This link joins the hip plate of a worn lifting aid to its spine post. It swings sideways with the post and holds the post's fore-and-aft hinge. Heights are from the upper screw, depths from the front face.

- Front: two shoulder screws, 8 mm with M6 thread, at heights 0 and −64. Their shoulders are 12 mm long, and 9.1 mm of that is taken up by plate, washers and play.
- Hinge: a dowel 8 × 35 across, at height 50 and depth 27, which must sit tight in this part. On it turns a hub 22 mm wide with a 1 mm bearing flange on each side.
- A lever on that hub ends in a 22 mm round eye, centred 80 mm below and 9 mm behind the hinge. This part must stop the eye when it has swung 12° forward.
- Loads: 670 N at the hinge, 615 N at the lower screw square to the face, and 40 N m sideways through the hinge.
- Needed: 200 a year, for indoor use with sweat.

Fork, stop and two threaded seats in one piece suit milling from 6061-T6 flat bar, with the side view as the main profile. The dowel's hole is reamed while the fork is still solid, so both cheeks line up.

The screws enter lugs 14 mm deep. Each shoulder sits 2.9 mm deep (12 − 9.1), which leaves 11 mm of M6 thread. Between the lugs the web is cut back to 8.2 mm, so that the lever's eye meets it at exactly 12°. That web is the weak section: 615 N × 51.5 mm on 20 × 8.2 mm gives 141 MPa. The 40 N m sideways reach the lower screw as 625 N (40 N m over 64 mm), which bends the web across its 20 mm and adds 59 MPa. Should both come at once, the web's corner sees 200 MPa, against a yield of 240 MPa.

Above the lugs the part leans back at 35° to reach the hinge, and widens from 20 to 35 mm. The slot is 24.3 mm wide: hub, two flanges and 0.3 mm of play. Each cheek keeps 5.35 mm. The slot's round floor and the fillets under the fork ease the sideways moment into the web.

The model, in CadQuery:

```python
"""Swivel. The upper screw, its pivot, runs along y through the origin, and the hinge along x over it.
The front face lies at y = -27, and +y points to the rear."""

from math import cos, radians, sin, tan
import cadquery as cq

CLOTH, FOAM = 1, 6  # Oxford cloth and mesh; padding
PAD = FOAM + 2 * CLOTH
PLATE, LUMBAR_PLATE = 3, 5
BACK_Y = 127  # body side of the back plate
SPACER_LENGTH = 14
GUIDE_RADIUS = 64
HINGE_RISE = 50
EXTENSION = 12
SHOULDER_PIN = 8
SHOULDER_LENGTH = 12
M6 = 6
SLIDE = 1
WASHER = 1.6
END_PLAY = 0.5
SWIVEL_WIDTH, SWIVEL_LUG, SWIVEL_DEPTH, SWIVEL_FILLET = 20, 16, 14, 4.5
FORK_WIDTH, FORK_FROM, FORK_ROOT, FORK_FILLET, FORK_LEAN, FORK_PLAY = 35, 6, 14, 3, 35, 0.3  # the fork and its slot begin so far over the pivot
HINGE_PIN = 8
HINGE_GRIP = 0.03
HINGE_HUB = 20
HINGE_FLANGE = (15, 1)
HUB_WIDTH = 22  # its bushes stand far apart, since they carry the post's moment into the stops of side bend and twist
LEVER_DROP = 80
LEVER_SET = 9
LEVER_EYE = 22
LEAD_IN = 0.5
CLAMP_RISE = 15
BELT_Y = 91
LUMBAR_Y = BELT_Y + PAD - CLOTH + SPACER_LENGTH  # body side of the lumbosacral plate

POST_Y = BACK_Y + PLATE + CLAMP_RISE
SWIVEL_FACE = POST_Y - LUMBAR_Y - LUMBAR_PLATE - SLIDE  # ahead of the post's axis
SWIVEL_STOP = LEVER_DROP * sin(radians(EXTENSION)) - LEVER_SET * cos(radians(EXTENSION)) + LEVER_EYE / 2  # the web, which the lever's eye meets at full extension
FORK_SLOT = HUB_WIDTH + 2 * HINGE_FLANGE[1] + FORK_PLAY
SHOULDER_SEAT = SHOULDER_LENGTH - WASHER - 2 * SLIDE - LUMBAR_PLATE - END_PLAY  # how deep the screws' shoulders stand in the swivel


def swivel_side():
    """Two tapped lugs, the web between them, and the fork that leans back under the post, seen from the side: y, z."""
    front, back, low = -SWIVEL_FACE, SWIVEL_DEPTH - SWIVEL_FACE, -GUIDE_RADIUS - SWIVEL_LUG / 2
    lean = radians(FORK_LEAN)
    across, along = HINGE_HUB / 2 * cos(lean), HINGE_HUB / 2 * sin(lean)
    rear_top = (across, HINGE_RISE - along)
    front_top = (-across, HINGE_RISE + along)

    def flank(y, top):
        return (y, top[1] - (top[0] - y) / tan(lean), HINGE_HUB / 2)

    notch = [
        (back, low + SWIVEL_LUG, 1),
        (-SWIVEL_STOP, low + SWIVEL_LUG, SWIVEL_FILLET),
        (-SWIVEL_STOP, -SWIVEL_LUG / 2, SWIVEL_FILLET),
        (back, -SWIVEL_LUG / 2, 1),
    ]
    corners = [flank(front, front_top), (front, low, 1), (back, low, 1), *notch, flank(back, rear_top)]
    side = (
        cq.Workplane("YZ", origin=(-FORK_WIDTH / 2, 0, 0))
        .polyline([corner[:2] for corner in corners] + [rear_top])
        .threePointArc((along, HINGE_RISE + across), front_top)
        .close()
        .extrude(FORK_WIDTH)
    )
    for y, z, radius in corners:
        side = side.edges("|X").edges(cq.selectors.NearestToPointSelector((0, y, z))).fillet(radius)
    return side


def waist(width, step):
    """Seen from behind, an outline that is only so wide under a filleted step."""
    half = [(width / 2, -2 * GUIDE_RADIUS), (width / 2, step), (FORK_WIDTH, step), (FORK_WIDTH, 2 * HINGE_RISE)]
    outline = (
        cq.Workplane("XZ", origin=(0, 2 * SWIVEL_FACE, 0))
        .polyline(half + [(-x, z) for x, z in half[::-1]])
        .close()
        .extrude(4 * SWIVEL_FACE)
    )
    for x in (width / 2, -width / 2):
        outline = outline.edges("|Y").edges(cq.selectors.NearestToPointSelector((x, 0, step))).fillet(FORK_FILLET)
    return outline


slot = (
    cq.Workplane("XZ", origin=(0, 0, FORK_ROOT + HINGE_RISE))
    .slot2D(2 * HINGE_RISE, FORK_SLOT, 90)
    .extrude(SWIVEL_FACE, both=True)
)

swivel = swivel_side().intersect(waist(SWIVEL_WIDTH, FORK_FROM)).cut(slot)

# Along x through the fork, with a lead-in at each end
bore = HINGE_PIN - HINGE_GRIP
for plane, x in (("YZ", FORK_WIDTH / 2), ("ZY", -FORK_WIDTH / 2)):
    swivel = swivel.copyWorkplane(cq.Workplane(plane, origin=(x, 0, HINGE_RISE))).cskHole(
        bore, bore + 2 * LEAD_IN, 90, depth=FORK_WIDTH
    )

swivel = (
    swivel.copyWorkplane(cq.Workplane("XZ", origin=(0, -SWIVEL_FACE, 0)))
    .pushPoints([(0, 0), (0, -GUIDE_RADIUS)])
    .cboreHole(M6, SHOULDER_PIN, SHOULDER_SEAT, depth=SWIVEL_FACE)
)

result = swivel
```
